Design a 40 mm propeller that turns anticlockwise, seen from above, and pushes from below its motor. Staff at a rental desk will change it by thumb, without tools.

The hub seats upward against a flat 4 mm face on the motor. A plain steel shaft, 1.5 mm across, stands 4.7 mm down from that face and ends in a 0.15 mm chamfer. Within 7 mm of the axis the motor's bell begins 0.7 mm above the seat. Around the propeller is a guard whose narrowest throat is 42.6 mm across.

Each propeller lifts 30 g at 29,000 rpm in a hover and about 90 g at 50,000 rpm. Allow for 1.3 N of thrust and 8.2 mN m of torque. Blades will strike curtains and furniture now and then. Each craft uses two, so 8,000 a year before spares.

Thrust pushes this propeller onto its seat, so a friction fit on the shaft is enough and no screw is needed.

The 5 mm hub slides freely over the first 3.25 mm of shaft, which keeps it straight. A 1.5 mm bore would have no clearance there, as the shaft is 1.5 mm too, and one moulded only 0.02 mm tight would about double the push. So this length is bored 1.535 mm, and the moulded bore must lie between 1.52 and 1.55 mm. Below that the bore is 1.45 mm and grips the last 1.3 mm. I expect a thumb force of at least 22 N, which holds 22 x 0.75 = 16.5 mN m, twice the peak torque. The grip after many changes is to be tested.

It is injection moulded in PA6, which is tough enough for knocks. Four blades share the lift within 40 mm and leave 1.3 mm to the guard's throat. They are 0.7 mm thick with 0.5 mm edges, the thinnest our moulds fill.

Blade speed rises with radius, so the blades are twisted: about 43° to the disc at 7 mm from the axis and 14° at the tip. A camber of 1.3% of the chord at 7 mm, rising to 2.4% at the tip, adds lift. The leading edge is the higher one, which drives air down.

The model, in build123d:

```python
"""Propeller CCW."""

import functools
import math
from build123d import *

HANGING = (Align.CENTER, Align.CENTER, Align.MAX)
DRAFT = 1
SHAFT_D = 1.5
PROP_D = 40
BLADES = 4
HUB_D = 5.6
HUB_H = 5
PROP_BORE, PROP_GUIDE = 1.45, 3.25  # the hub slides on for this length, and grips only the shaft's last 1.3, so that a thumb seats it
GUIDE_BORE = SHAFT_D + 0.035  # moulded between 1.52 and 1.55, so that it always clears the shaft
BLADE = [(2.2, 21, -0.9, -43, -4.2), (4.5, 26, -0.2, -25, -4.4), (7, 25, 0.1, -13, -4.3), (10, 24, 0.2, -11, -4), (13.3, 20, 0.1, -12, -3.4),
         (16.6, 9, -0.2, -14.5, -2.6), (PROP_D / 2, 0, -0.5, -16, -1.9)]  # radius, angle and z of the leading edge, and of the trailing edge
BLADE_T, BLADE_EDGE = 0.7, 0.5  # the thinnest section and edges that the mould fills
BLADE_CAMBER = 0.025


def polar(radius, angle):
    return radius * math.cos(math.radians(angle)), radius * math.sin(math.radians(angle))


def circle_edges(part, diameter, z):
    return [e for e in part.edges().filter_by(GeomType.CIRCLE) if abs(2 * e.radius - diameter) < 1e-4 and abs(e.arc_center.Z - z) < 1e-4]


def widening(diameter, length):
    """A diameter after that length of draft."""
    return diameter + 2 * length * math.tan(math.radians(DRAFT))


def blade_line(row, hand, share, lead=0):
    """A cambered line from leading to trailing edge: share is 1 on the upper face, -1 on the lower and 0 between. It runs on by lead at both ends."""
    radius, lead_angle, lead_z, trail_angle, trail_z = row
    chord, points = radius * math.radians(lead_angle - trail_angle), []
    upright = math.hypot(chord, lead_z - trail_z) / chord
    for t in (-lead, 0.05, 0.15, 0.3, 0.5, 0.7, 0.85, 0.95, 1 + lead):
        thick = BLADE_EDGE + (BLADE_T - BLADE_EDGE) * math.sqrt(math.sin(math.pi * t ** 0.75) if 0 < t < 1 else 0)
        z = lead_z + (trail_z - lead_z) * t + 4 * BLADE_CAMBER * chord * t * (1 - t) + share * upright * thick / 2
        points.append((*polar(radius, hand * (lead_angle + (trail_angle - lead_angle) * t)), z))
    return points


def skinned(pairs):
    """The solid through sections that each lie between an upper and a lower row of points."""
    def sheet(rows):
        return Face.make_surface_from_array_of_points([[Vector(p) for p in row] for row in rows], tol=0.005, min_deg=3, max_deg=3)
    upper, lower = (sheet([pair[k] for pair in pairs]) for k in (0, 1))
    rim = [Face.make_surface_from_curves(a, b) for a, b in zip(upper.edges(), lower.edges())]
    return Solid(Shell([upper, lower, *rim])).fix()


@functools.cache
def blade(hand):
    return skinned([(blade_line(row, hand, 1), blade_line(row, hand, -1)) for row in BLADE])


hand = 1

with BuildPart() as prop:
    Cone(widening(HUB_D, HUB_H) / 2, HUB_D / 2, HUB_H, align=HANGING)
    with PolarLocations(0, BLADES):
        add(blade(hand))
    CounterBoreHole(PROP_BORE / 2, GUIDE_BORE / 2, PROP_GUIDE)
    chamfer(circle_edges(prop.part, GUIDE_BORE, 0), 0.3)

result = prop.part
```
